- Job: the fine-reading bar of a scale's beam, on which a 59 g sliding weight runs.
- Datum: the beam's pivot, x positive towards the tip.
- At the left the bar is held between two plates, 4 mm apart, that reach from x = -155 to -53, by 2.5 mm rivets at -146 and -58.
- At the tip, an M4 screw at x = 255 ties it between two plates 18 mm wide, which widen at the bar into a pointer that reaches x = 281.
- A graduated strip, 9 mm high and 0.8 mm thick, is glued on each side. The weight must not scrape the strips.
- The weight's slot is 4.6 mm wide and 18.2 mm high, of which a spring under the bar takes 2.2 mm.
- Two 3 mm rivets, at x = -42.7 and 215, stop the weight.
- The beam has to be counterbalanced, so every gram counts.
- 2,000 a year.

An extruded section suits a long bar that needs the same groove on both sides, and aluminium keeps it light. In 6063-T6 the bar weighs about 48 g; the same section in steel would be about 140 g.

The section is 16 x 4 mm, which fills the slot's height above the spring and leaves 0.3 mm each side. Grooves 9.4 mm wide and 1.1 mm deep take the strips, and a 1.8 mm web remains between them. In grooves only 0.8 mm deep the weight would scrape the strips: they would lie flush at best, and a glue film of 0.1 mm would lift them 0.1 mm proud of the bar. The further 0.3 mm sinks them 0.2 mm below the bar's sides, which keep the weight off them.

It is sawn to 416 mm, from x = -152 to 264, so it ends level with the tip plates' straight edge, behind their pointer. Five holes are drilled through the web: two of 2.7 mm, two of 3.2 mm for the stops, and one of 4.5 mm for the screw. The aluminium is left bare.

CAD program (OpenSCAD, mm):

```openscad
// Upper bar, lying on its side: x from the beam's pivot, y up from the bar's middle line, 47 mm above the pivot.

$fn = 96;

BAR_T = 4;
BAR_END = 264;
UPPER_Z = 47;
UPPER_H = 16;
STRIP_H = 9;
STRIP_T = 0.8;
GROOVE_DEPTH = STRIP_T + 0.3; // 0.1 for the glue, and the strips lie 0.2 below the bar's sides
BUTT_LEFT = -155;
UPPER_START = BUTT_LEFT + 3;
UPPER_RIVETS = [[-146, UPPER_Z], [-58, UPPER_Z]];
RIVET_HOLE = 2.7;
TIE_X = 255;
TIP_HOLE = 4.5;
TICK_X = -40;
STOP_RIVETS = [[TICK_X - 2.7, UPPER_Z], [215, UPPER_Z]];
UPPER_HOLES = [
    for (p = UPPER_RIVETS) [p[0], RIVET_HOLE],
    for (p = STOP_RIVETS) [p[0], 3.2],
    [TIE_X, TIP_HOLE]
];

// Grooved on both sides for the scale strips.
module upper_bar_section() {
    difference() {
        offset(r = 0.5) offset(delta = -0.5)
            square([UPPER_H, BAR_T], center = true);
        for (y = [-BAR_T / 2, BAR_T / 2])
            translate([0, y])
                square([STRIP_H + 0.4, 2 * GROOVE_DEPTH], center = true);
    }
}

module bar() {
    difference() {
        translate([UPPER_START, 0, 0])
            rotate([90, 0, 90])
                linear_extrude(height = BAR_END - UPPER_START)
                    upper_bar_section();
        for (h = UPPER_HOLES)
            translate([h[0], 0, 0])
                cylinder(d = h[1], h = 2 * BAR_T, center = true);
    }
}

bar();
```
